- Main lengthwise beam on each side of a spraying drone's frame. It also carries wiring.
- Datum: y = 0 midway between front and rear rotors, positive to the rear; heights from the beam's axis.
- Floor and deck plates lie 45 mm apart on it. M4 screws enter from both at y −254, −216, −192, −150, −95, −75, −56, −2, 30, 62, 108 and 128.
- Arm fittings bear on its inner and outer faces, 19 mm apart. An M4 screw, head 7.6 mm, goes inboard through the inner face at y −254. M3 screws enter the outer face at y 120 and 130.
- A cover takes an M3 screw in the outer face at y −180.
- Six leads up to 4 mm thick enter from inboard near y −233, through a rubber grommet made for a 25 mm hole, and leave at the rear through a rubber bush in the beam's end.
- Bending: up to 65 N m at y −2.
- Outdoors, wet with spray. 4,000 a year.

The beam has one section over its whole length, must be hollow for the leads, and needs threads in three of its walls. An extrusion in 6063-T6 gives all of that, and is then sawn, drilled, tapped and anodised.

The box is 19 × 45 mm with 1.2 mm walls. Such a wall holds less than two turns of an M4 thread, so a bead inside thickens top and bottom to 4.5 mm, and each side to 3.2 mm, for the M3 threads and the inboard screw's head.

At y −2 a screw hole weakens both beads. There 65 N m over about 40,500 mm⁴ gives 36 MPa at the edge, far below yield.

The rail is 404 mm long, and runs 8 mm past the first plate screw and 14 mm past the last. A 25 mm window lets the leads in. An 8.5 mm hole in the outer wall passes the head of the inboard M4 screw. Turned over, the same rail fits the other side.

CAD program (build123d, mm):

```python
"""Side rail, drawn with its outer face at +x; turned over, it fits the other side."""

from build123d import *

M4_CLEAR = 4.5
RAIL_W, RAIL_H, RAIL_WALL = 19, 45, 1.2
BEAD_W, TOP_BEAD, SIDE_BEAD = 7, 4.5, 3.2  # beads inside the walls take the M4 and M3 threads
RAIL_FRONT = -262
RAIL_REAR = 142
FRONT_RAIL_SCREWS, REAR_RAIL_SCREWS = (-254, -216, -192, -150, -95, -75, -56), (-2, 30, 62, 108, 128)
RAIL_WINDOW_D, RAIL_WINDOW_Y, RAIL_ACCESS_D = 25, -233, 8.5  # the leads go in by the window, the inboard M4 screw by the access hole
LUG_Y = FRONT_RAIL_SCREWS[0]
EAR_SCREWS = (120, 130)
NOSE_SIDE_SCREW_Y = -180


def rail_section():
    """The extruded box section, with a bead in each wall."""
    with BuildSketch() as section:
        RectangleRounded(RAIL_W, RAIL_H, 1)
        RectangleRounded(RAIL_W - 2 * RAIL_WALL, RAIL_H - 2 * RAIL_WALL, 0.8, mode=Mode.SUBTRACT)
        with GridLocations(0, RAIL_H - TOP_BEAD, 1, 2):
            RectangleRounded(BEAD_W, TOP_BEAD, 1)
        with GridLocations(RAIL_W - SIDE_BEAD, 0, 2, 1):
            RectangleRounded(SIDE_BEAD, BEAD_W - 1, 1)
    return section.sketch


with BuildPart() as rail:
    with BuildSketch(Plane.XZ.offset(-RAIL_REAR)):
        add(rail_section())
    extrude(amount=RAIL_REAR - RAIL_FRONT)
    with Locations(*[(0, y) for y in FRONT_RAIL_SCREWS + REAR_RAIL_SCREWS]):
        Cylinder(2, RAIL_H, mode=Mode.SUBTRACT)  # M4
    for side, d, ys in ((-1, RAIL_WINDOW_D, [RAIL_WINDOW_Y]), (-1, M4_CLEAR, [LUG_Y]), (1, RAIL_ACCESS_D, [LUG_Y]), (1, 3, [NOSE_SIDE_SCREW_Y, *EAR_SCREWS])):
        with BuildSketch(Plane.YZ):
            with Locations(*[(y, 0) for y in ys]):
                Circle(d / 2)
        extrude(amount=side * RAIL_W, mode=Mode.SUBTRACT)

result = rail.part
```
